Under a lid on a mower's deck lie the owner's controls. This part carries them, and catches the rain that gets in.

Datum: ground under the drive axle; y rearward, z up, mm.
- The roof above is level at z 241, over a gasket squeezed to 1. Its ten bosses end at z 232: (±76,-290), (±76,-130), (±76,26), (±36,-352.5), (±28,82.5).
- Ahead of the lid, a top panel closes the roof. Its four bosses end at z 232 too: (±48,-326), (±48,-256). Its camera, 50 across, reaches down through this part at (0,-310).
- Four 3.9 mm screws at (±42,-214) and (±44,-37) hold this part down on the deck's floor, z 189.5; the rear two have O-rings under their towers.
- Height knob: radius 31, foot at z 207, on a 20 shaft at (0,-180). It turns 75 degrees each way and clicks by a 5 mm ball, 24 off its axis.
- Lid: 3 mm pins at y 48, z 237.5. It opens 90 degrees and stops. A 6 x 2 magnet in this part at (0,-233), its top at z 241, holds it shut.
- Stop button at y 51: posts 7.6 thick at x ±7.5, M12 switches at x ±27, slapped with 200 N. Springs draw 12 mm washers under the posts up against this part at z 220.
- Keys and display, 80 x 76, at y -82. Their board hangs under this part on screws at (±34,-114) and (±34,-50), its top at z 196.3; a clear film, glued on from above, seals their openings.
- Drain shafts below: 109 x 101 at y -176, top z 201; 36 x 23 at y 51, top z 224.
- 50,000 yearly.

Everything here gets wet, so I make one tray without joints, moulded in ASA with 3 mm walls. Its plate lies at z 237 to 240 under the gasket. Cups in it take the roof's bosses.

A well down to z 206 holds knob and keys. Two 6 mm drains in its floor open over the front shaft. The stop button has a pocket with its floor at z 229, and most of that pocket's water runs off into the gutters that cross it at x ±41 to ±46, and so to the well. At rest the washers cover the post guides from below; what seeps past them falls into the rear shaft. The guides are slots, 9.2 mm long and about 8 wide, so the button can rock and work either switch. A slap ends on the pocket's floor.

Beside the hinge, two deep pits let the lid's tails swing down. Their front walls stop the lid at 90 degrees, and gutters lead their water to the well.

A blind bore holds the ball's spring, and two posts end the knob's turn. Only the hinge's bores need side pins in the mould. These bores also pierce the pocket's 3 mm side walls into the deck's dry inside, and a knurled pin doesn't seal. The pins, 18 mm long, end flush with the walls' outer faces, so I have each end covered from outside with a dab of neutral-cure silicone. It fills the groove that the bore leaves under the plate's edge, and laps 3 mm onto the wall beside and below the pin. The lid turns on the pins and they stay still, so the silicone isn't worked loose. It goes on before this part is set into the deck, and must cure before the mower gets wet.

The part in build123d (millimetres):

```python
"""Console."""

import math
from build123d import *

WALL, THICK = 3.0, 3.5  # walls of small and of large mouldings
DRAFT = 1.5
COVE, SMALL_COVE = 1.5, 1  # radii of the mouldings' inside corners; the small one in thin walls, and beside a seat
SIDES = (1, -1)
UP, DOWN, ACROSS = (0, 0, 1), (0, 0, -1), (1, 0, 0)
LARGE = {"d": 3.9, "head": (7.4, 3.2), "pilot": 3.1, "clear": 4.5, "boss": 7.6}  # thread-forming screws
SMALL = {"d": 2.9, "head": (5.5, 2.4), "pilot": 2.3, "clear": 3.4, "boss": 6.0}
MAGNET_D, MAGNET_H = 6, 2
TIGHT = 0.08  # a moulded seat is this much smaller than the knurled pin in it
DECK_TOP, DECK_Z = 244, 186
DECK_SCREWS = [(42, -214), (44, -37)]
DRAIN_AT = (47, -135)
DRAIN_D = 6
GUTTER_AT = (43.5, 55)
GUTTER_W = 5
PANEL_X = 64.5
PANEL_FRONT = -344
PANEL_SCREWS, CUP_Z = [(48, -326), (48, -256)], 232
CONSOLE_SCREWS = [(76, -290), (76, -130), (76, 26), (36, -352.5), (28, 82.5)]  # along both sides and across both ends, they draw the frame onto the console's gasket
LID_NOTCH = (39, 31)
OPENING_REAR = 56.5
HINGE_Y, HINGE_Z, HINGE_PIN = 48, 237.5, (3, 18)
TAIL_REACH = 20.5
TAIL_DROP = 11.5
LANE_W = 5.6
LANE_COVE = 0.6
CATCH_Y = -233  # the lid's magnet
LENS_Y = -310
BEZEL_D = (54, 49)
STOP_Y = 51
STOP_SIZE = (74, 30)
STOP_FLOOR = 229
STOP_POST_X = 7.5
STOP_GUIDE = 220
SWITCH_X = 27
WELL_X, WELL_Y, WELL_Z = 54, (-226, -28), 206  # the console under the lid
CONSOLE_REAR = 78
LID_RIB_X = 58
TRAY_Z = 225
KEYS_Y = -82
KEYS_Z = 196.3
KEYS_HOLES = [(34, -32), (34, 32)]
KEY_X = (-24, -8, 8, 24)
KEY_Y = 18
DISPLAY_Y = -12
DISPLAY_SIZE = (44, 24, 5)
CUTTER_Y = -180
CUT_TRAVEL = 15
CAM_SHAFT = 20
CAM_LEAD = 72
KNOB_TURN = 360 * CUT_TRAVEL / CAM_LEAD
KNOB_R = 31
SETTINGS = 13
DETENT_R = 24
DETENT_Z = 209.5
DETENT_BALL = 5
DETENT_FLOOR = 195.5
CUT = Mode.SUBTRACT


def slope(angle):
    return math.tan(math.radians(angle))


def polar(r, angle):
    return r * math.cos(math.radians(angle)), r * math.sin(math.radians(angle))


def pairs(places):
    """Each place on the left and on the right."""
    return [(side * x, *rest) for x, *rest in places for side in SIDES]


def both(*shapes):
    return [s for shape in shapes for s in (shape, shape.mirror(Plane.YZ))]


def rod(at, d, length, axis=UP, draft=0.0):
    """A round post or hole from a point along an axis; it narrows by the draft."""
    plane = Plane(at, z_dir=axis)
    return Solid.make_cone(d / 2, d / 2 - length * slope(draft), length, plane) if draft else Solid.make_cylinder(d / 2, length, plane)


def boss(mouth, length, axis, screw):
    """A screw boss, from its mouth along the axis to its root."""
    return rod(mouth, screw["boss"], length, axis, -0.75)


def pilot(mouth, depth, axis, screw):
    """The cored hole of a screw boss."""
    return rod(mouth, screw["pilot"], depth, axis, 0.55)


def outline(points, plane=Plane.XY, r=0.0):
    """A polygon on a plane, its corners rounded by r; a corner with a third value has that radius."""
    clockwise = sum(a[0] * b[1] - a[1] * b[0] for a, b in zip(points, [*points[1:], points[0]])) < 0
    face = Face(Wire.make_polygon([(*p[:2], 0) for p in (points[::-1] if clockwise else points)]))
    for *corner, radius in (p for p in points if len(p) > 2):
        face = face.fillet_2d(radius, [v for v in face.vertices() if math.dist((v.X, v.Y), corner) < 1e-6])
    return plane * (face.fillet_2d(r, face.vertices()) if r else face)


def oblong(size, r, at=(0, 0, 0)):
    x, y = size[0] / 2, size[1] / 2
    return outline([(-x, -y), (x, -y), (x, y), (-x, y)], Plane(at), r)


def drawn(face, length, draft=0.0):
    """A sketch drawn out along its normal, or against it; it narrows by the draft."""
    face = face if length > 0 else -face
    way = face.normal_at() * abs(length)
    return Solid.extrude_taper(face, way, draft) if draft else Solid.extrude(face, way)


def prism(points, plane, length):
    return drawn(outline(points, plane), length)


def end_edges(shape, end):
    """The edges of a shape's lowest (0) or highest (-1) face."""
    return shape.edges().group_by(Axis.Z)[end]


def roots(shape, *levels):
    """The sharp inside corners in which walls rise from, or hang under, the level faces at these heights."""
    faces, found = [(face, face.center().Z) for face in shape.faces()], []
    for floor, z in faces:
        if floor.geom_type == GeomType.PLANE and abs(way := floor.normal_at().Z) > 0.9999 and any(abs(z - level) < 1e-4 for level in levels):
            walls = {edge: face for face, high in faces if (high - z) * way > 1e-3 for edge in face.edges()}
            found += [edge for edge in floor.edges() if edge in walls and abs(walls[edge].normal_at(edge @ 0.5).Z) < 0.5]
    return found


def tower(at, d, top, t=WALL):
    """A hollow cone that carries a screw's head inside its tip: the cone, and the room in it."""
    way, high = (UP if top > at[2] else DOWN), abs(top - at[2])
    tip = Vector(at[0], at[1], top)
    return rod(tip, d, high, -Vector(way), -DRAFT), rod(tip - Vector(way) * t, d - 4.8, high + 2, -Vector(way), -DRAFT)


CONSOLE_Z = DECK_TOP - WALL
PLATE_Z = CONSOLE_Z - 1  # the console's plate leaves two thirds of its gasket's thickness


def panel_plan(x, front, rear, radii, z):
    """An oblong with one radius at its front corners and another at its rear ones."""
    face = outline([(-x, front), (x, front), (x, rear), (-x, rear)], Plane.XY.offset(z))
    for y, r in zip((front, rear), radii):
        face = face.fillet_2d(r, [v for v in face.vertices() if abs(v.Y - y) < 1e-6])
    return face


HINGE_X = LID_RIB_X - 7  # the pins' inner ends


def hinge_bore(d, reach=80):
    return rod((HINGE_X, HINGE_Y, HINGE_Z), d, reach - HINGE_X, ACROSS)


def console_hollows(more=0.0):
    """The well for knob and keys, the pocket for hinge and stop button, and the tray for the lid's ribs, grown by more."""
    top, length = PLATE_Z - min(more, 1), WELL_Y[1] - WELL_Y[0]
    well = drawn(oblong((2 * (WELL_X + more), length + 2 * more), 12 + more, (0, sum(WELL_Y) / 2, top)), WELL_Z - more - top, 2)
    x, button, rear = PANEL_X + 1.5 + more, STOP_SIZE[0] / 2 + 1.5 + more, STOP_Y + STOP_SIZE[1] / 2 + 1.5 + more
    plan = [(x, LID_NOTCH[1] + 3 - more), (x, OPENING_REAR + 2 + more), (button, OPENING_REAR + 2 + more), (button, rear)]
    pocket = drawn(outline(plan + [(-a, b) for a, b in plan[::-1]], Plane.XY.offset(top), 2), STOP_FLOOR - more - top, 1)
    tray = drawn(oblong((2 * (LID_RIB_X + 3.5 + more), length + 6 + 2 * more), 3 + more, (0, sum(WELL_Y) / 2 + 5, top)), TRAY_Z - more - top, 2)
    return [hollow.fillet(SMALL_COVE if more else COVE, end_edges(hollow, 0)) for hollow in (well, pocket, tray)]


TAIL_FLOOR = HINGE_Z - math.hypot(TAIL_REACH, TAIL_DROP) - 1.5


def tail_lanes(more=0.0):
    """For each of the lid's ribs a lane, a pit whose front wall the tail meets when the lid is open, and a gutter from the pit to the well; grown by more."""
    top, (gx, gy), half = PLATE_Z - 1 if more else CONSOLE_Z, GUTTER_AT, GUTTER_W / 2
    wall = HINGE_Y - TAIL_DROP - (top - HINGE_Z + TAIL_REACH) * slope(0.55)
    runs = [(gx, GUTTER_W, WELL_Y[1] - 6, gy + half + 2, TAIL_FLOOR - COVE, COVE), ((gx + LID_RIB_X) / 2, LID_RIB_X - gx, gy - half, gy + half, TAIL_FLOOR, 0.6),
            (LID_RIB_X, LANE_W, WELL_Y[1] - 4, HINGE_Y, TRAY_Z, SMALL_COVE), (LID_RIB_X, LANE_W, wall, HINGE_Y + TAIL_REACH + 2.5, TAIL_FLOOR, SMALL_COVE)]
    gutter, link, *lanes = (drawn(oblong((wide + 2 * more, rear - front + 2 * more), r + more, (x, (front + rear) / 2, top)), floor - more - top, 0.55) for x, wide, front, rear, floor, r in runs)
    return both(gutter.fillet(SMALL_COVE + more / 2, end_edges(gutter, 0)), link, *(lane if more else lane.fillet(LANE_COVE, end_edges(lane, 0)) for lane in lanes))


def console_cups():
    """Seats for the bosses of top panel and frame, and towers for the deck's screws: each cup, and the room in it."""
    cups = [(rod((*at, CUP_Z - 2.5), 12.6, PLATE_Z - CUP_Z + 1.5, UP, -DRAFT), rod((*at, CUP_Z), 7.4, 12, UP, -DRAFT)) for at in pairs(PANEL_SCREWS + CONSOLE_SCREWS)]
    return cups + [tower((*at, WELL_Z - 1), 14, DECK_Z + THICK) for at in pairs(DECK_SCREWS)]


DETENT_AT = (0, CUTTER_Y + DETENT_R)
KEYS_SCREWS = [(x, KEYS_Y + y) for x, y in pairs(KEYS_HOLES)]
STOP_POSTS, STOP_SWITCHES = pairs([(STOP_POST_X, STOP_Y)]), pairs([(SWITCH_X, STOP_Y)])
CONSOLE_PLAN = (PANEL_X + 7, PANEL_FRONT - 4, CONSOLE_REAR, (24, 10))


def detent_bore():
    return rod((*DETENT_AT, DETENT_FLOOR), DETENT_BALL + 0.1, 20, UP, -0.55)


def stop_guides():
    """Slots for the button's posts, in which it can rock from end to end."""
    return [drawn(oblong((9.2, 8.05), 4, (*at, STOP_GUIDE)), STOP_FLOOR - STOP_GUIDE, -0.55) for at in STOP_POSTS]


cups, under, r = console_cups(), WELL_Z - WALL, 3.1
lug = prism([(HINGE_Y - 11, STOP_FLOOR - 1), (HINGE_Y + r + 0.3, STOP_FLOOR - 1), (HINGE_Y + r, HINGE_Z), (HINGE_Y - 2.3, HINGE_Z + 2)], Plane.YZ, 100) + rod((0, HINGE_Y, HINGE_Z), 2 * r, 100, ACROSS)
lug &= prism([(HINGE_X + 0.6, STOP_FLOOR - 1), (PANEL_X - 0.8, STOP_FLOOR - 1), (PANEL_X - 1, CONSOLE_Z), (HINGE_X + 0.8, CONSOLE_Z)], Plane.XZ, -100)
stop, reach = KNOB_TURN + math.degrees(math.asin(4 / (KNOB_R + 3.5))), KNOB_R + 3.5
buttress = Solid.revolve(outline([(reach - 1.4, WELL_Z - 1), (reach + 1.4, WELL_Z - 1), (reach + 1.2, WELL_Z + 4.5), (reach - 1.2, WELL_Z + 4.5)], Plane.XZ), 360 - 2 * stop, Axis.Z)
with BuildPart() as console:
    extrude(panel_plan(*CONSOLE_PLAN, PLATE_Z - WALL), WALL)
    add(console_hollows(WALL) + tail_lanes(WALL) + [cup for cup, _ in cups])
    fillet(roots(console.part, PLATE_Z - WALL, STOP_FLOOR - WALL, TRAY_Z - WALL, under), SMALL_COVE)
    add(rod((0, CATCH_Y, CONSOLE_Z), MAGNET_D + 4, 4.5, DOWN))
    add(console_hollows() + [room for _, room in cups], mode=CUT)
    add([rod((*at, CUP_Z), SMALL["clear"], 4, DOWN) for at in pairs(PANEL_SCREWS + CONSOLE_SCREWS)] + [rod((*at, DECK_Z), LARGE["clear"], 8) for at in pairs(DECK_SCREWS)], mode=CUT)
    add([rod((0, LENS_Y, PLATE_Z), BEZEL_D[0] + 2, WALL, DOWN), rod((0, CATCH_Y, CONSOLE_Z), MAGNET_D, MAGNET_H, DOWN)], mode=CUT)
    # hinge, its pins' outer ends sealed with silicone; the well's drains, over the front shaft
    add(both(lug))
    add(tail_lanes() + both(hinge_bore(HINGE_PIN[0] - TIGHT), rod((*DRAIN_AT, under), DRAIN_D, WALL)), mode=CUT)
    # stop button's guides, and its switches
    add([drawn(oblong((13.2, 12), 5.9, (*at, STOP_GUIDE)), STOP_FLOOR - 1 - STOP_GUIDE, -0.55) for at in STOP_POSTS])
    add(stop_guides() + [rod((*at, STOP_FLOOR), 12.2, WALL, DOWN) for at in STOP_SWITCHES], mode=CUT)
    # height knob: clearance hole for its shaft, detent, end stops on their buttress, and the ticks of its scale
    add([rod((*DETENT_AT, under + 1), 9, length, way, 0.55) for way, length in ((UP, DETENT_Z - 1.5 - under), (DOWN, under + 3 - DETENT_FLOOR))])
    add([rod((x, CUTTER_Y + y, WELL_Z - 1), 4.1, 6, UP, 0.55) for x, y in (polar(reach, -90 + side * stop) for side in SIDES)] + [Location((0, CUTTER_Y), stop - 90) * buttress])
    fillet(roots(console.part, WELL_Z), SMALL_COVE)
    add([detent_bore(), rod((0, CUTTER_Y, under), CAM_SHAFT + 0.8, WALL)], mode=CUT)
    with Locations((0, CUTTER_Y, WELL_Z)), PolarLocations(KNOB_R + 9, SETTINGS, -90 - KNOB_TURN, 2 * KNOB_TURN, endpoint=True):
        Box(5, 1.2, 1, mode=CUT)
    # keys and display
    add([boss((*at, KEYS_Z), under - KEYS_Z + 1, UP, SMALL) for at in KEYS_SCREWS])
    add([pilot((*at, KEYS_Z), 8.7, UP, SMALL) for at in KEYS_SCREWS] + [rod((x, KEYS_Y + KEY_Y, under), 13, WALL) for x in KEY_X], mode=CUT)
    extrude(oblong((DISPLAY_SIZE[0] - 4, DISPLAY_SIZE[1] - 4), 2, (0, KEYS_Y + DISPLAY_Y, under)), WALL, mode=CUT)

result = console.part
```
